A server's removable front cover hooks in at its right end; this sliding bolt holds the left end. It must snap in by itself when the cover swings shut, and hold against a 100 N pull. 50,000 a year, indoors.

Datum: the cover's middle; x to the right, y up, z forward from its back, mm.

- The cover ends at x −219, with an opening y ±5.4, z 0 to 7.6. The rack ear's edge is at x −219.7, with a window y ±5.5, z 1.5 to 7.6.
- Room inside: guides at y ±25.65 by the front wall and ±25.78 at their back ends, x −218 to −186.5; front wall z 16; back plate z 3, open behind the tip.
- Travel 4 to the right, by a finger through an oval opening 13 × 9.5 centred on x −208.5; the front face is at z 18.
- Two springs, 3.5 inside, at y ±19, z 12, reach from x −203 to seats at −188; 5 N together, 11 N pushed back.
- The lock's cam stands at x −202.8, y ±3.5, z 5.8 to 7.8.

The ear's window is low and the finger's opening lies at the front, so the bolt is a hollow box with a tip at its back and a round knob on its face. It is moulded in PC-ABS, with walls near 1.8.

The tip is 10 wide and enters the ear by 3.2; the 4 travel takes it clear. Its rear side is a ramp that starts inside the cover's end, so the ear's edge always meets the slope and pushes the bolt back. At the ear's edge the tip is 4.7 thick. Even with 100 N at its very end, the bending stress in the tip itself peaks near 20 MPa, where the ramp thins out.

The box's left wall alone, 1.8 thick, would not hold the tip: 100 N at 7.4 from the wall's middle is 740 N·mm, and even spread over 20 of the wall this bends it at 6 × 740 / (20 × 1.8²) = 69 MPa, past the 55 or so at which PC-ABS yields. A solid tip, up to 6.6 thick, would also sink and hold voids. So the tip is cored from behind, to a front skin of 2 and three ribs 2 thick at y 0 and ±4, and these ribs run on through the box, over its full depth, to the right wall. Even counted only over the 4 of height that tip and box share, the ribs see 6 × 740 / (6 × 4²) = 46 MPa. They can leave sink marks on the box's front, which the cover hides except beside the knob.

A slider 51 high and only 13 long would cock when pushed off centre. Two legs along the guides bring its length to 26, with 0.28 play at each side, since the drafts of bolt and guides run opposite ways.

The springs sit on pegs 9 long, which end 2 short of the seats when the bolt is pushed back. The box's flat right wall faces the cam with 0.2 between, so a locked bolt cannot move out.

The model, in CadQuery:

```python
"""Bezel bolt."""

import cadquery as cq

WALL = 2
DRAFT = 0.6
SIDES = (-1, 1)
BEZEL_W = 438
BEZEL_D = 18
KNOB_X = -210.5
KNOB_D = 9
BOLT_END, BOLT_LEGS, BOLT_HALF, BOLT_BACK = -203, -190.5, 25.5, 3.2
BOLT_SPRINGS = (-19, 19)
SPRING_Z = 12
RIB_GAPS = ((-3, -1), (1, 3))  # in y, between the tip's three ribs


def block(x0, x1, y0, y1, z0, z1, r=0, draft=0):
    sketch = cq.Sketch().rect(abs(x1 - x0), abs(y1 - y0))
    if r:
        sketch = sketch.vertices().fillet(r).reset()
    return (
        cq.Workplane("XY", origin=((x0 + x1) / 2, (y0 + y1) / 2, z0))
        .placeSketch(sketch)
        .extrude(z1 - z0, taper=draft)
    )


left, top, tip = 2.6 - BEZEL_W / 2, BEZEL_D - WALL - 0.2, -BEZEL_W / 2 - 3.9

bolt = block(left, BOLT_END, -BOLT_HALF, BOLT_HALF, BOLT_BACK, top, 1, DRAFT)
# the tip's ribs run on between these pockets, to the right wall
for y0, y1 in ((1.8 - BOLT_HALF, -5), *RIB_GAPS, (5, BOLT_HALF - 1.8)):
    bolt = bolt.cut(
        block(left + 1.8, BOLT_END - 1.8, y0, y1, BOLT_BACK, top - 1.5, draft=DRAFT)
    )

# the tip's ramp runs on inside the bezel's end
bolt = bolt.union(
    cq.Workplane("XZ")
    .polyline([(left + 1, 0.6), (tip + 4.7, 0.6), (tip, 6.6), (tip, 7.2), (left + 1, 7.2)])
    .close()
    .extrude(5, both=True)
)
for y0, y1 in RIB_GAPS:  # cores the tip from behind, to a front skin of 2
    bolt = bolt.cut(block(tip, left, y0, y1, 0, 5.2, draft=DRAFT))

for s in SIDES:  # long legs keep it from cocking
    bolt = bolt.union(
        block(BOLT_END - 1.5, BOLT_LEGS, s * (BOLT_HALF - 1.8), s * BOLT_HALF, BOLT_BACK, top, draft=DRAFT)
    )

for y in BOLT_SPRINGS:
    bolt = bolt.union(
        block(BOLT_END - 1, BOLT_END + 9, y - 1.3, y + 1.3, SPRING_Z - 0.9, SPRING_Z + 0.9)
    )

bolt = bolt.union(
    cq.Workplane("XY", origin=(KNOB_X, 0, top)).circle(KNOB_D / 2).extrude(BEZEL_D - 0.8 - top)
)
bolt = bolt.union(
    block(KNOB_X - 1.1, KNOB_X + 1.1, -4.2, 4.2, BEZEL_D - 0.8, BEZEL_D + 1, 0.6, 8)
)

result = bolt
```
